This plate rides up and down a column and carries one end of a tilting cradle with its drive. Datum: the tilt axis and the slewing ring's seat; x is level, y up.

- Front: the ring's fixed inner ring, bore 750, outside 858, twelve M20 screws from the front on a 792 circle, the first at 0 degrees; grease enters on that circle at 45 and 225 degrees.
- Back, in one plane 34 mm behind that seat: four runner blocks, 120 x 140, at x ±170, y ±410, each with M12 threads 100 x 80 apart; and a gearbox at x -564, flange 400, pilot 180, eight M16 on a 350 circle, the first at 22.5 degrees. Its 156 mm pinion goes through to the front.
- Brackets for the lift nut are welded to the back.
- A guard's hatch on the front starts at x 478 and must stay open behind.
- Load: 51 kN down, 130 mm in front of the seat, lifted 209 mm behind it; drive torque 7.8 kN m.
- Two a year.

Ring, runner blocks and gearbox must stay true to each other although brackets are welded on. So the plate is flame-cut from S355, welded, stress-relieved, and only then milled. Each seat is sunk 3 mm, which with the 34 mm between them makes a plate of 40.

The ring's seat is 870 mm across and leaves a spigot of 749.9 standing, which centres the ring's bore. The gearbox lies on the floor of its own 404 mm seat; the 180 mm pilot hole lets the pinion through, so the drive goes in complete.

The offset load gives 51 kN x 339 / 820 = 21 kN on each pair of blocks, or 2.6 kN for each M12 screw. Those screws enter from the front, with their heads sunk 16 mm.

The outline is a 520 mm radius with a nose of 215 round the gearbox. It is cut straight at x 475, which keeps the hatch free, and at 475 above and below.

CAD program (build123d, mm):

```python
"""Drive carriage. The tilt axis is x = y = 0; z runs from the plate's back to the front, and the ring's seat lies at z = 37."""

import math
from build123d import *

PITCH = {3: 0.5, 4: 0.7, 5: 0.8, 6: 1, 8: 1.25, 10: 1.5, 12: 1.75, 16: 2, 20: 2.5, 24: 3}
CORE = {3: 2.5, 4: 3.3, 5: 4.2, 6: 5, 8: 6.8, 10: 8.5, 12: 10.2, 16: 14, 20: 17.5, 24: 21}
CLEAR = {3: 3.4, 4: 4.5, 5: 5.5, 6: 6.6, 8: 9, 10: 11, 12: 13.5, 16: 17.5, 20: 22, 24: 25}
COUNTERBORE = {4: 8, 6: 11, 12: 20, 16: 26, 20: 33}
SEAT_SINK, SPIGOT_PLAY, SEAT_R = 3, 0.1, 10  # seats in a weldment are milled so deep once it is stress-relieved
RUN_OUT = 3  # pitches of core hole under a blind thread


def polar(radius, angle):
    return radius * math.cos(math.radians(angle)), radius * math.sin(math.radians(angle))


def bolt_circle(diameter, count, start=0):
    return [polar(diameter / 2, start + 360 * k / count) for k in range(count)]


def corners(x, y):
    return [(x, y), (-x, y), (-x, -y), (x, -y)]


POST_Y = 170
BLOCK_W = 120
BLOCK_L = 140
BLOCK_Z = 410
BLOCK_HOLES = corners(40, 50)
NIPPLE_D = 8  # thread, major diameter
NIPPLE_THREAD, GREASE_WAY = 8, 7  # its hole
PLATE_T, PLATE_R, PLATE_FLAT = 40, 520, 475
BLOCK_SEATS, BLOCK_SEAT_W, BLOCK_SEAT_L = corners(POST_Y, BLOCK_Z), BLOCK_W + 10, BLOCK_L + 10
PLATE_BLOCK_HOLES = [(x + v, y + u) for x, y in BLOCK_SEATS for u, v in BLOCK_HOLES]
PLATE_SINK = 16
NOSE_R = 215
MODULE = 6
RING_TEETH = 164
PINION_TEETH = 24
PINION_X = -MODULE * (RING_TEETH + PINION_TEETH) / 2
RING_BORE = 750
RING_RACE = 860
RING_Z, RING_SEAT_D, RING_INNER_CIRCLE = PLATE_T - SEAT_SINK, RING_RACE + 10, 792
PLATE_SPIGOT_D = RING_BORE - SPIGOT_PLAY
RING_INNER_BOLTS = bolt_circle(RING_INNER_CIRCLE, 12)
RING_NIPPLES = bolt_circle(RING_INNER_CIRCLE, 2, 45)
GEARBOX_PILOT = 180
GEARBOX_FLANGE_D = 400
GEARBOX_BOLTS, GEARBOX_SEAT_D = bolt_circle(350, 8, 22.5), GEARBOX_FLANGE_D + 4
HUB_WAY = 50
SLIP_SCREWS = [(0, -52), (0, 52)]
SLIP_THREAD = 16
READER_SCREWS, READER_THREAD, READER_WAY, READER_WAY_D = [(58, -14), (58, 14)], 8, (52, 60), 14
UP = (Align.CENTER, Align.CENTER, Align.MIN)


def rounds(d, z0, z1, points=((0, 0),), plane=Plane.XY, mode=Mode.ADD):
    """Round bosses from z0 to z1 on a plane."""
    with Locations(*[plane.location * Pos(x, y, min(z0, z1)) for x, y in points]):
        Cylinder(d / 2, abs(z1 - z0), align=UP, mode=mode)


def holes(d, z0, z1, points=((0, 0),), plane=Plane.XY):
    rounds(d, z0, z1, points, plane, Mode.SUBTRACT)


def blind_threads(size, depth, points, plane):
    """Tapped holes that go into a face, with the core hole under them."""
    holes(size, -depth, 0, points, plane)
    holes(CORE[size], -depth - RUN_OUT * PITCH[size], 0, points, plane)


def counterbored(size, thickness, sink, points):
    holes(CLEAR[size], 0, thickness, points)
    holes(COUNTERBORE[size], thickness - sink, thickness, points)


def pockets(width, length, z0, z1, points):
    with BuildSketch(level(z0), mode=Mode.PRIVATE) as outline:
        with Locations(*points):
            RectangleRounded(width, length, SEAT_R)
    extrude(outline.sketch, z1 - z0, mode=Mode.SUBTRACT)


def grease_hole(face, depth, points=((0, 0),)):
    holes(NIPPLE_D, -NIPPLE_THREAD, 0, points, face)
    holes(GREASE_WAY, -depth, 0, points, face)


def mirrored(points):
    return [(x, -y) for x, y in points]


def level(z):
    return Plane.XY.offset(z)


def underside(z):
    """A face that looks down; its points are mirrored in y."""
    return Plane((0, 0, z), x_dir=(1, 0, 0), z_dir=(0, 0, -1))


driven = True

with BuildPart() as plate:
    with BuildSketch():
        Circle(PLATE_R)
        if driven:
            with Locations((PINION_X, 0)):
                Circle(NOSE_R)
            split(bisect_by=Plane.YZ.offset(PLATE_FLAT), keep=Keep.BOTTOM)  # room for the hatch
        Rectangle(4 * PLATE_R, 2 * PLATE_FLAT, mode=Mode.INTERSECT)
    extrude(amount=PLATE_T)
    holes(RING_SEAT_D, RING_Z, PLATE_T)
    rounds(PLATE_SPIGOT_D, RING_Z, PLATE_T)
    pockets(BLOCK_SEAT_W, BLOCK_SEAT_L, 0, SEAT_SINK, BLOCK_SEATS)
    counterbored(12, PLATE_T, PLATE_SINK, PLATE_BLOCK_HOLES)
    holes(20, 0, PLATE_T, RING_INNER_BOLTS)
    grease_hole(underside(0), PLATE_T, mirrored(RING_NIPPLES))
    if driven:
        holes(GEARBOX_SEAT_D, 0, SEAT_SINK, [(PINION_X, 0)])
        holes(GEARBOX_PILOT, 0, PLATE_T, [(PINION_X, 0)])
        holes(16, 0, PLATE_T, [(PINION_X + x, y) for x, y in GEARBOX_BOLTS])
    else:
        holes(HUB_WAY, 0, PLATE_T)
        holes(READER_WAY_D, 0, PLATE_T, [READER_WAY])
        blind_threads(6, SLIP_THREAD, SLIP_SCREWS, underside(0))
        blind_threads(3, READER_THREAD, READER_SCREWS, level(PLATE_T))

result = plate.part
```
